- Sits in the root of a drone's removable left outer wing and slides onto a steel spigot that stands out from the centre wing.
- Datum: the spigot's axis, level and across the aircraft. The spigot is 16 mm thick and ends 41 mm outboard of the joint.
- The part is carried by the wing's rear spar, a 1.5 mm aluminium web. The web's front face is 15 mm behind the axis at 25 mm outboard of the joint, and swept 7.2°, further aft toward the tip.
- An M6 thread crosses the spigot 25 mm outboard of the joint. A screw from below must lock the wing there.
- Room: 24 mm below the axis and 35 mm above it.
- Load: 3.8 kN up or down on the spigot.
- Outdoors; the wing comes off often. 40 a year.

The bore must run straight across the aircraft while the spar behind it is swept. I saw a block from 6061 bar with two parallel ends at 7.2°. One end lies flat on the web, and the bore is reamed square to the aircraft.

The block is 35 mm wide, 40 mm high and 30 mm thick. Its bore is 16.1 mm, which lets the wing slide on with little play. The spigot reaches about 33 mm into it and presses with 3,800 / (16 × 33) = 7.2 MPa, so the bore should wear slowly.

It reaches 14 mm below the axis and 26 mm above. Below, a 6.6 mm hole leads the locking screw to the spigot. Above the bore, two more 6.6 mm holes take M6 bolts through the spar, 16 mm apart. The flat end is also bonded, which spreads the load over the thin web.

CAD program (build123d, mm):

```python
"""Left spigot block. In the solid X runs outboard, Y aft and Z up. Its origin is on the block's underside at the web,
25 mm outboard of the joint, 15 mm behind the spigot's axis and 14 mm below it."""

from collections import namedtuple
from build123d import *

X, Y, Z = Vector(1, 0, 0), Vector(0, 1, 0), Vector(0, 0, 1)
LEFT = 1
UPPER = 1
LOWER = -1
FRONT = 1
REAR = -1
STANDING = (Align.CENTER, Align.CENTER, Align.MIN)
BOND = 0.1
Panel = namedtuple("Panel", "root tip camber wall rear linkage arcs")  # root, tip: x, leading edge, chord, thickness; rear: rear spar to trailing edge
WING_Z, WING_JOINT, DIHEDRAL = 1122, 1500, 1.6
CENTRE = Panel((-WING_JOINT, -340, 920, 140), (WING_JOINT, -340, 920, 140), 0.16, 0.8, 240, LOWER, 12)
OUTER = Panel((3, *CENTRE.tip[1:]), (2745, 345, 580, 68), 0.16, 0.6, 240, LOWER, 36)
CREST = 0.3  # share of the chord at which the section is thickest
Spar = namedtuple("Spar", "panel end start stop thick radius flange")
CENTRE_SPARS = {FRONT: Spar(CENTRE, FRONT, -1495, 1495, 3, 12, 42), REAR: Spar(CENTRE, REAR, -1495, 1495, 1.5, 6, 24)}
OUTER_SPARS = {FRONT: Spar(OUTER, FRONT, 14, 2790, 2, 8, 30), REAR: Spar(OUTER, REAR, 4, 2758, 1.5, 6, 24)}
FRONT_SPAR_SHIFT = 20
SPIGOT_D = 16
SPIGOT_SPAN = (1421, 1541)
SPIGOT_BLOCK = (35, 40, 30)
SPIGOT_BLOCK_AT = (1525, 14)
SPIGOT_BLOCK_BOLTS = 16
FIN_CANT, TAIL_HEIGHT = 20, 763
FIN = Panel((-20, 2412, 798, 81), (687, 3062, 500, 55), 0, 0.4, 223, UPPER, 28)
STABILISER = Panel((-1030, 3155, 500, 55), (1030, 3155, 500, 55), 0, 0.4, 200, LOWER, 12)
Boom = namedtuple("Boom", "x z pitch roll aft lean drops")  # drops: where its two power leads come down, behind the front spar
BOOM_H = 120
ROTOR_Y, BOOM_OVER = 1550, 32
INNER_BOOM = Boom(1450, 990, 1, 0, 3200, {FRONT: 135, REAR: 45}, {FRONT: 150, REAR: 195})
OUTER_BOOM = Boom(3150, 1072, -0.7, DIHEDRAL, ROTOR_Y + BOOM_OVER, {FRONT: -45, REAR: -135}, {FRONT: 60, REAR: 105})
BOOM_BRACKET_T = {INNER_BOOM.x: 25, OUTER_BOOM.x: 20}
PITCH = {3: 0.5, 4: 0.7, 5: 0.8, 6: 1, 8: 1.25, 10: 1.5, 12: 1.75}
CLEARANCE = {3: 3.4, 4: 4.5, 5: 5.5, 6: 6.6, 8: 8.4, 12: 12.2}
SINK_D = 17.9
Bore = namedtuple("Bore", "at along d depth kind", defaults=["plain"])  # kind: plain, socket (reamed, ending in the drill's point), reamed, sunk, tapped (through) or blind (tapped)


def handed(part, side):
    return part if side == LEFT else part.mirror(Plane.YZ)


def point(place, x=0, y=0, z=0):
    return (place * Pos(x, y, z)).position


def way(place, direction=Z):
    return point(place, *direction) - place.position


def facing(at, direction):
    return Plane(at, z_dir=direction).location


def under(seats, d, depth, kind="plain", start=0, within=Location()):
    """The holes along the shanks of screws whose heads lie at seats, in the coordinates of the piece placed at within."""
    local = [within.inverse() * seat for seat in seats]
    return [Bore(point(seat, z=-start), -way(seat), d, depth, kind) for seat in local]


def drill(bores):
    """Cuts holes into the part being built."""
    cutters = []
    for bore in bores:
        plane = Plane(bore.at, z_dir=bore.along)
        cutter = Solid.make_cylinder(bore.d / 2, bore.depth, plane)
        if bore.kind == "blind":
            cutter += Solid.make_cylinder(round(bore.d - PITCH[bore.d] + 0.01, 1) / 2, bore.depth + 3 * PITCH[bore.d], plane)
        if bore.kind == "socket":
            cutter += Solid.make_cone(bore.d / 2, 0.05, 0.3 * bore.d, plane.offset(bore.depth))
        if bore.kind == "sunk":
            cutter += Solid.make_cone(SINK_D / 2, bore.d / 2, (SINK_D - bore.d) / 2, plane)
        cutters.append(cutter)
    if cutters:
        add(cutters, mode=Mode.SUBTRACT)


def station(panel, x):
    share = (x - panel.root[0]) / (panel.tip[0] - panel.root[0])
    return [a + (b - a) * share for a, b in zip(panel.root[1:], panel.tip[1:])]


def boom_place(boom):
    return Pos(boom.x, 0, boom.z) * Rot(0, -boom.roll, 0) * Rot(boom.pitch, 0, 0)


CENTRE_PLACE = Pos(0, 0, WING_Z)
OUTER_PLACE = Pos(WING_JOINT, 0, WING_Z) * Rot(0, -DIHEDRAL, 0)
FIN_ROOT_PLACE = boom_place(INNER_BOOM) * Pos(0, 0, BOOM_H / 2)
FIN_PLACE = FIN_ROOT_PLACE * Rot(0, -90 - FIN_CANT, 0)
TAIL_PLACE = FIN_ROOT_PLACE * Pos(-INNER_BOOM.x, 0, 0)
STABILISER_PLACE = TAIL_PLACE * Pos(0, 0, TAIL_HEIGHT)
PANEL_PLACES = {CENTRE: CENTRE_PLACE, OUTER: OUTER_PLACE, FIN: FIN_PLACE, STABILISER: STABILISER_PLACE}


def spar_y(panel, end, x):
    """The face of the spar's web from which its flanges stand: forward on a front spar, aft on a rear one."""
    lead, chord, _ = station(panel, x)
    return lead + CREST * chord + FRONT_SPAR_SHIFT if end == FRONT else lead + chord - panel.rear


def spar_line(panel, end):
    """In the panel: X along the spar, Y across the panel's thickness, Z forward."""
    along = Vector(1, spar_y(panel, end, 1) - spar_y(panel, end, 0)).normalized()
    return Plane((0, spar_y(panel, end, 0), 0), along, along.cross(Z)).location


def spar_place(spar):
    """Where the spar lies in the aircraft; its web's aft face is Z = 0."""
    return PANEL_PLACES[spar.panel] * spar_line(spar.panel, spar.end) * Pos(0, 0, -spar.thick if spar.end == FRONT else 0)


def bay_face(spar):
    """The face of the web that looks into the bay between the spars; Z points into the bay."""
    return spar_place(spar) * (Rot(180, 0, 0) if spar.end == FRONT else Pos(0, 0, spar.thick))


Block = namedtuple("Block", "place width height thick normal")  # a length of bar with parallel ends; its origin is under the end that lies on the web


def block_at(spar, floor, width, height, thick):
    """A block that stands on the place floor and lies against the spar's web."""
    web = floor.inverse() * bay_face(spar)
    normal = way(web)
    return Block(floor * Pos(0, web.position.dot(normal) / normal.Y, 0), width, height, thick, normal)


def block_seat(block, x, z):
    """The seat of a screw on the block's free end."""
    n = block.normal
    return block.place * facing((x, (block.thick - n.X * x - n.Z * z) / n.Y, z), n)


SPIGOT_PLACE = Plane((SPIGOT_SPAN[0], bay_face(CENTRE_SPARS[REAR]).position.Y - BOOM_BRACKET_T[INNER_BOOM.x] / 2, WING_Z), Y, X).location
SPIGOT_SCREW = facing((SPIGOT_BLOCK_AT[0], SPIGOT_PLACE.position.Y, WING_Z - SPIGOT_BLOCK_AT[1]), -Z)


def spigot_way(block):
    at = (block.place.inverse() * SPIGOT_PLACE).position
    return [Bore(Vector(-block.width / 2, at.Y, at.Z), X, SPIGOT_D + BOND, block.width, "reamed")]


def spigot_block():
    return block_at(OUTER_SPARS[REAR], Pos(SPIGOT_BLOCK_AT[0], 0, SPIGOT_SCREW.position.Z), *SPIGOT_BLOCK)


def spigot_block_seats():
    block = spigot_block()
    return [block_seat(block, (k * SPIGOT_BLOCK_BOLTS + block.normal.X * block.thick) / 2, block.height - 8) for k in (-1, 1)]


def spigot_block_holes():
    block = spigot_block()
    return spigot_way(block) + under(spigot_block_seats(), CLEARANCE[6], block.thick, within=block.place) + under([SPIGOT_SCREW], CLEARANCE[6], SPIGOT_BLOCK_AT[1], within=block.place)


side = LEFT
block = spigot_block()
bores = spigot_block_holes()
side = side

with BuildPart() as part:
    Box(block.width, 6 * block.thick, block.height, align=STANDING)
    split(bisect_by=Plane((0, 0, 0), z_dir=block.normal), keep=Keep.TOP)
    split(bisect_by=Plane(block.normal * block.thick, z_dir=block.normal), keep=Keep.BOTTOM)
    drill(bores)

result = handed(part.part, side)
```
